- Two upright plates, inner faces 84 mm apart, form a 26 kg spraying helicopter's chassis. Landings reach 3 g. The skids lie 285 mm to each side of the middle; their cross tubes sit in lugs 100 mm apart, one on each plate.
- Positions: y/z in mm, forward of the mast/above ground.
- M4: mast block −13/332, 1/332; bridges 0/406, 0/442.5, 103.5/406, 103.5/442.5; take-off −112/360, −101/360, −112/432, −101/432; cross bars −237/263, −237/292; boom −190/421, −285/421; engine 87.5/274, 119.5/274, 87.5/302, 119.5/302; legs −189/261, −171/261, 146/261, 164/261; spacers −120/264, 10/264, 300/304; canopy −138/419, 116/419, 318/345; strut −294/321; silencer −262/354.
- M3: trays 156/362, 296/362, 375/306, 465/306; cowl 230/275, 230/335; clips −215/419, −25/419, 85/419.
- 40 × 20 servos, outputs 38/422 (case forward), 290/330 (aft); a third, −56/422 (aft), stands inside on posts.
- 12 mm switches −105/292, −70/292.
- Ports 185/290; silencer inlet −165/354; boom-clamp screws −190/387, −285/387.
- Gears, 183 mm across, z 372–399, must slide out sideways.
- Fan shroud, wider than the gap, sticks out through both plates within y 29–205, z 321–353.
- 400 yearly.

Nearly everything on the helicopter screws to this plate, so hole positions matter more than form. I cut it by laser from 2 mm 6061-T6 sheet and break its edges on a router. That places every hole in one program and needs no tooling.

All holes go straight through, so one flat plate serves both sides. It measures 788 × 197 mm.

On a level landing, 26 kg × 9.81 × 3 = 765 N over the landing gear's eight screws is 96 N each. On a 4 mm screw in 2 mm sheet that is 12 MPa. If one skid takes it all, the cross tubes lever on their lugs: 765 × (285 + 50) / 100 = 2563 N on the near plate's four screws, or 641 N each. That is 80 MPa, still far below the sheet's yield of about 275 MPa, so thickness is there for stiffness.

The largest window runs from 94 mm behind the mast to 94 mm ahead of it at the gears' level, so a 183 mm gear passes. Its top edge leaves 3.75 mm of metal under the lower bridge's screw at the mast. Other windows open the plate for the engine's ports and save weight. Two 9 mm holes let a driver reach the boom's clamp screws.

The part in CadQuery (millimetres):

```python
"""Side frame. One plate serves both sides. It is drawn flat: its x runs forward from the mast, its y up from the ground."""

import cadquery as cq

FRAME_T = 2
FRAME_BOTTOM, DECK_Z = 254, 430
SPRAY_WALL_Y = -242  # rear edge of the lower frame
FUEL_TRAY = (136, 316, 374)  # rear end, front end, top
BATTERY_TRAY = (355, 485, 318)
TRAY_SCREW_IN = 20
TRAY_SCREW_DOWN = 12
SPACERS = [(-120, 264), (10, 264), (300, 304)]  # (y, z) of the pillars between the frames
CROSS_BAR_Z = (263, 292)
CROSS_BAR = 10
SWITCHES = [(-105, 292), (-70, 292)]
SWITCH_BUSH = 12
CLIP_Y = (85, -25, -215)
CLIP_Z = 419
CLEAR = {2: 2.4, 3: 3.4, 4: 4.5, 5: 5.5, 6: 6.6}  # clearance holes
MODULE = 1.5
MAIN_TEETH, DRIVE_TEETH, TAIL_TEETH = 120, 18, 20
ENGINE_Y = MODULE * (MAIN_TEETH + DRIVE_TEETH) / 2
TAKEOFF_Y = -MODULE * (MAIN_TEETH + TAIL_TEETH) / 2
MAST_BLOCK_Z, MAST_BLOCK_T, MAST_BLOCK_SCREWS = 326, 12, (-13, 1)
BRIDGE_Z = (400.5, 448)
BRIDGE_T = 11
SHAFT_BLOCK_Z, SHAFT_BLOCK_T, SHAFT_BLOCK_SCREWS = (364, 428), 8, (-7, 4)  # inner faces of the blocks under and over the tail pinion
COWL_SCREWS = [(230, 275), (230, 335)]
CYLINDER_Z = 290
PORT_Y = 185
ENGINE_SCREWS = [(dy, dz) for dy in (-16, 16) for dz in (-16, 12)]
SILENCER_Z = 354
INLET_Y = -165
SILENCER_POST_Y = -262
SERVO_HOLES = [(x, y) for x in (-14, 34) for y in (-5, 5)]
SERVO_Z = 422
SIDE_SERVO_Y = 38
REAR_SERVO_Y = -56
THROTTLE_SERVO = (290, 330)
BOOM_Z = 410
SADDLE_Y = (-190, -285)
SADDLE_SIDE_Z = 421
PINCH_Z = 23
STRUT_ROOT = (-294, 321)
LEG_Y = (-180, 155)
CROSS_Z = 238
LUG_SCREWS = (-9, 9)
LUG_UP = 23
CANOPY_POSTS = {"Rear": (-138, 419), "Middle": (116, 419), "Front": (318, 345)}
SIDES = (1, -1)


def outline(corners, radius=0):
    """A plate with rounded corners: (x, y), or (x, y, its own radius)."""
    plate = cq.Workplane("XY").polyline([c[:2] for c in corners]).close().extrude(FRAME_T)
    for x, y, *own in corners:
        if r := own[0] if own else radius:
            plate = plate.edges(cq.selectors.NearestToPointSelector((x, y, FRAME_T / 2))).fillet(r)
    return plate


def rounded(x, y, radius):
    (x0, x1), (y0, y1) = x, y
    return outline([(x0, y0), (x1, y0), (x1, y1), (x0, y1)], radius)


def tray_screws(tray):
    return [(tray[0] + TRAY_SCREW_IN, tray[2] - TRAY_SCREW_DOWN), (tray[1] - TRAY_SCREW_IN, tray[2] - TRAY_SCREW_DOWN)]


MAST_BLOCK_HOLES = [(y, MAST_BLOCK_Z + MAST_BLOCK_T / 2) for y in MAST_BLOCK_SCREWS]
BRIDGE_HOLES = [(y, z + side * BRIDGE_T / 2) for y in (0, ENGINE_Y) for z, side in zip(BRIDGE_Z, SIDES)]
LOWER_BLOCK_HOLES, UPPER_BLOCK_HOLES = ([(TAKEOFF_Y + dy, z - side * SHAFT_BLOCK_T / 2) for dy in SHAFT_BLOCK_SCREWS] for z, side in zip(SHAFT_BLOCK_Z, SIDES))
CROSS_BAR_HOLES = [(SPRAY_WALL_Y + CROSS_BAR / 2, z) for z in CROSS_BAR_Z]
SADDLE_HOLES = [(y, SADDLE_SIDE_Z) for y in SADDLE_Y]
ENGINE_HOLES = [(ENGINE_Y + dy, CYLINDER_Z + dz) for dy, dz in ENGINE_SCREWS]
LUG_HOLES = [(y + dy, CROSS_Z + LUG_UP) for y in LEG_Y for dy in LUG_SCREWS]
TRAY_HOLES = tray_screws(FUEL_TRAY) + tray_screws(BATTERY_TRAY)


def servo_holes(y, z, way):
    """The four holes of a servo whose case lies toward `way` of its output."""
    return [(y + way * dx, z + dy) for dx, dy in SERVO_HOLES]


def servo_window(y, z, way):
    """The window for the case of a servo."""
    return rounded(sorted((y - way * 10.5, y + way * 30.5)), (z - 10.5, z + 10.5), 1)


part = outline([(SPRAY_WALL_Y, FRAME_BOTTOM, 2), (228, FRAME_BOTTOM, 20), (300, 292, 30), (BATTERY_TRAY[1] + 3, 298), (BATTERY_TRAY[1] + 3, BATTERY_TRAY[2]), (340, BATTERY_TRAY[2], 8),
                (FUEL_TRAY[1] + 8, FUEL_TRAY[2]), (176, FUEL_TRAY[2], 20), (112, 451), (-26, 451), (-42, 439), (-124, 439), (-140, DECK_Z), (-300, DECK_Z),
                (-300, 312, 8), (SPRAY_WALL_Y, 302, 2)], 4)
windows = [outline([(-94, 400, 2), (-94, 367), (-34, 367), (-28, 342), (20, 342), (24, 319), (148, 319), (156, 322.4), (209, 322.4), (209, 354), (94, 354), (94, 400, 2)], 4),  # shroud; both gears slide out here
           rounded((PORT_Y - 21, PORT_Y + 21), (CYLINDER_Z - 22, CYLINDER_Z + 22), 8),  # carburettor, exhaust header
           rounded((-135, -50), (318, 346), 8), rounded((-42, 40), (276, 300), 10), rounded((-245, -202), (330, 400), 10), rounded((-222, -168), (272, 296), 8),
           servo_window(SIDE_SERVO_Y, SERVO_Z, 1), servo_window(*THROTTLE_SERVO, -1)]
for window in windows:
    part = part.cut(window)

servo_spots = servo_holes(SIDE_SERVO_Y, SERVO_Z, 1) + servo_holes(REAR_SERVO_Y, SERVO_Z, -1) + servo_holes(*THROTTLE_SERVO, -1)
for d, spots in ((CLEAR[4], MAST_BLOCK_HOLES + BRIDGE_HOLES + LOWER_BLOCK_HOLES + UPPER_BLOCK_HOLES + CROSS_BAR_HOLES + SADDLE_HOLES + ENGINE_HOLES + LUG_HOLES + SPACERS + list(CANOPY_POSTS.values())
                  + [STRUT_ROOT, (SILENCER_POST_Y, SILENCER_Z)]), (CLEAR[3], servo_spots + TRAY_HOLES + COWL_SCREWS + [(y, CLIP_Z) for y in CLIP_Y]),
                 (SWITCH_BUSH + 0.4, SWITCHES), (34, [(INLET_Y, SILENCER_Z)]), (9, [(y, BOOM_Z - PINCH_Z) for y in SADDLE_Y])):  # the last let a driver at the boom's pinch screws
    part = part.cut(cq.Workplane("XY").pushPoints(spots).circle(d / 2).extrude(FRAME_T))

result = part
```
